Twenty of these gears a year turn the thumb of a prosthetic hand. A steel worm with one right-hand start, module 0.7 and 8.4 mm pitch diameter drives it at 18:1, with its axis 10.5 mm away and square to the wheel's. The wheel sits on a greased steel cone of 12 degrees a side, 8 mm across at its large end and 4 mm long. A disc spring 10 mm across presses it on with about 325 N from the small end, so that it slips near 0.8 N m when somebody knocks the thumb. The drive gives 0.35 N m rated and 0.6 N m at peak. The shop's hobber feeds only along the gear's axis.

Against a steel worm the wheel should be the softer partner and run well in grease, so it is phosphor bronze. Eighteen teeth of module 0.7 give a 12.6 mm pitch diameter and the 10.5 mm centre distance.

A throat that hugs the worm needs the hob fed inwards, which this shop can't do. The teeth are therefore plain helical ones, at the worm's lead angle of 4.8 degrees, and touch over a short length only. To offset that, the face is 4 mm wide and the slip caps the load: 0.8 / 0.0063 = 127 N on a tooth, about 150 MPa at its root.

The bore is the slip surface, tapering from 7.8 to 6.1 mm. At friction 0.12 the spring gives 0.12 x 325 x (3.52 / sin 12° + 2.6) = 0.76 N m, above the peak of 0.6, and its nut trims the rest. At least 1.5 mm of bronze stays under the teeth.

The model, in FreeCAD:

```python
"""Worm wheel."""

import math
import FreeCAD as App
import Part
from FreeCAD import Vector

BACKLASH = 0.06
PRESSURE_ANGLE = 20
WORM_MODULE = 0.7
WHEEL_TEETH = 18
WHEEL_Z = (20.5, 24.5)
CONE_D = 8
CONE_Z = (20, 24)
CONE_ANGLE = 12
STUD_END = 28.5
WORM_PITCH_D = 8.4
WHEEL_LEAD = math.pi * WORM_PITCH_D * WHEEL_TEETH


def tip_radius(teeth, module):
    return module * (teeth + 2) / 2


def on_cone(z):
    return CONE_D / 2 - (z - CONE_Z[0]) * math.tan(math.radians(CONE_ANGLE)), z


def gear_outline(teeth, module):
    """Involute teeth, the first on the x axis."""
    pitch = module * teeth / 2
    base, root, tip = pitch * math.cos(math.radians(PRESSURE_ANGLE)), pitch - 1.25 * module, tip_radius(teeth, module)

    def point(r, side, tooth):
        rolled = [math.tan(a) - a for a in (math.acos(base / pitch), math.acos(min(base / r, 1)))]
        angle = math.tau * tooth / teeth + side * ((math.pi * module / 2 - BACKLASH) / (2 * pitch) + rolled[0] - rolled[1])
        return Vector(r * math.cos(angle), r * math.sin(angle), 0)

    edges = []
    for k in range(teeth):
        edges.append(Part.Arc(point(base, -1, k), point(pitch, -1, k), point(tip, -1, k)).toShape())
        edges.append(Part.makeLine(point(tip, -1, k), point(tip, 1, k)))
        edges.append(Part.Arc(point(tip, 1, k), point(pitch, 1, k), point(base, 1, k)).toShape())
        edges += Part.makePolygon([point(base, 1, k), point(root, 1, k), point(root, -1, k + 1), point(base, -1, k + 1)]).Edges
    return Part.Wire(edges)


# Helical teeth without a throat
width = WHEEL_Z[1] - WHEEL_Z[0]
twist = 360 * width / WHEEL_LEAD
outline = gear_outline(WHEEL_TEETH, WORM_MODULE)
outline.Placement = App.Placement(Vector(0, 0, WHEEL_Z[0]), App.Rotation(Vector(0, 0, 1), -twist / 2))
spine = Part.Wire(Part.makeLine(Vector(0, 0, WHEEL_Z[0]), Vector(0, 0, WHEEL_Z[1])))
helix = Part.Wire(Part.makeHelix(WHEEL_LEAD, width, 1).Edges)
helix.translate(Vector(0, 0, WHEEL_Z[0]))

sweep = Part.BRepOffsetAPI.MakePipeShell(spine)
sweep.setAuxiliarySpine(helix, True, 0)
sweep.add(outline)
sweep.build()
sweep.makeSolid()
wheel = sweep.shape()

bore = Part.makeCone(on_cone(CONE_Z[0])[0], on_cone(STUD_END)[0], STUD_END - CONE_Z[0], Vector(0, 0, CONE_Z[0]))

result = wheel.cut(bore)
Part.show(result)
```
